- A soft, coloured cover for one wing of a steel valve handle, used outdoors.
- The wing is 3 mm sheet, 25.5 mm wide. It ends 42 mm from the stem's axis with 8 mm corner radii, and runs flat from 20 mm outward.
- A slot 7 mm wide goes through the wing. Its centreline lies 6 mm off the handle's, and its round outer end is 28.5 mm from the stem's axis.
- A 16 mm nut on the stem must stay free for a socket.
- The steel carries the 10 N m of hand torque; the cover only has to stay on and feel smooth.
- 20,000 a year.

Since the steel takes the load, a thin skin is enough. It is PVC, moulded over the wing, 1.2 mm thick on faces and edges. That makes the grip 5.4 mm thick and 27.9 mm wide.

The skin also lines the slot and joins top to bottom through it, leaving an opening 4.6 mm wide. If someone pulls the grip outward, this lining bears on the slot's round end, so the grip does not depend on adhesion.

It starts 19 mm from the stem's axis, just before the wing becomes flat, and leaves the nut free. The outer edges are rounded to 1.8 mm for the hand. The inside corners follow the sheet's square edges and stay sharp, which is a place to watch for splits.

CAD program (CadQuery, mm):

```python
"""Slotted grip."""

from math import cos, radians, sin, tan
import cadquery as cq

STOP_W = 5
HANDLE_Z = 40
STEM_Z = 55
JOG_H = 6
HANDLE_T, HANDLE_W, HANDLE_L, WING_R = 3, 25.5, 84, 8  # the sheet's thickness
BEND_R, JOG_X, JOG_ANGLE = 2.4, 12, 60
LANCE_W, LANCE_ROOT, LANCE_X = 7, -11, -28.5
GRIP_X, SKIN = 19, 1.2
WING_Z, LANCE_Y = HANDLE_Z + JOG_H + HANDLE_T / 2, (STOP_W + LANCE_W) / 2

MID_R = BEND_R + HANDLE_T / 2
KNEE_X = JOG_X + MID_R * tan(radians(JOG_ANGLE / 2))
BEND_X = KNEE_X + JOG_H / tan(radians(JOG_ANGLE)) + MID_R * tan(radians(JOG_ANGLE / 2))


def lance(skin):
    """Slot of the lance, narrowed by a skin."""
    return (
        cq.Workplane("XY")
        .center((LANCE_X + skin + LANCE_ROOT) / 2, LANCE_Y)
        .slot2D(LANCE_ROOT - LANCE_X - skin, LANCE_W - 2 * skin)
        .extrude(STEM_Z)
    )


def bend_point(radius, angle):
    """Point on the bend between wing and jog, by its angle from the top."""
    a = radians(angle)
    return (-BEND_X + radius * sin(a), WING_Z - MID_R + radius * cos(a))


def make_handle():
    """Wing of the handle, with its bend and lance."""
    outer_r = BEND_R + HANDLE_T
    return (
        cq.Workplane("XZ")
        .moveTo(-HANDLE_L / 2, WING_Z - HANDLE_T / 2)
        .lineTo(*bend_point(BEND_R, 0))
        .threePointArc(bend_point(BEND_R, JOG_ANGLE / 2), bend_point(BEND_R, JOG_ANGLE))
        .lineTo(*bend_point(outer_r, JOG_ANGLE))
        .threePointArc(bend_point(outer_r, JOG_ANGLE / 2), bend_point(outer_r, 0))
        .lineTo(-HANDLE_L / 2, WING_Z + HANDLE_T / 2)
        .close()
        .extrude(HANDLE_W / 2, both=True)
        .edges("|Z")
        .fillet(WING_R)
        .cut(lance(0))
    )


grip = (
    cq.Workplane("XY", origin=(-HANDLE_L / 2 - SKIN, 0, WING_Z))
    .box(
        HANDLE_L / 2 + SKIN - GRIP_X,
        HANDLE_W + 2 * SKIN,
        HANDLE_T + 2 * SKIN,
        centered=(False, True, True),
    )
    .edges("|Z and <X")
    .fillet(WING_R + SKIN)
    .faces("|Z")
    .edges("not >X")
    .fillet(1.8)
    .cut(lance(SKIN))
    .cut(make_handle())
)

result = grip
```
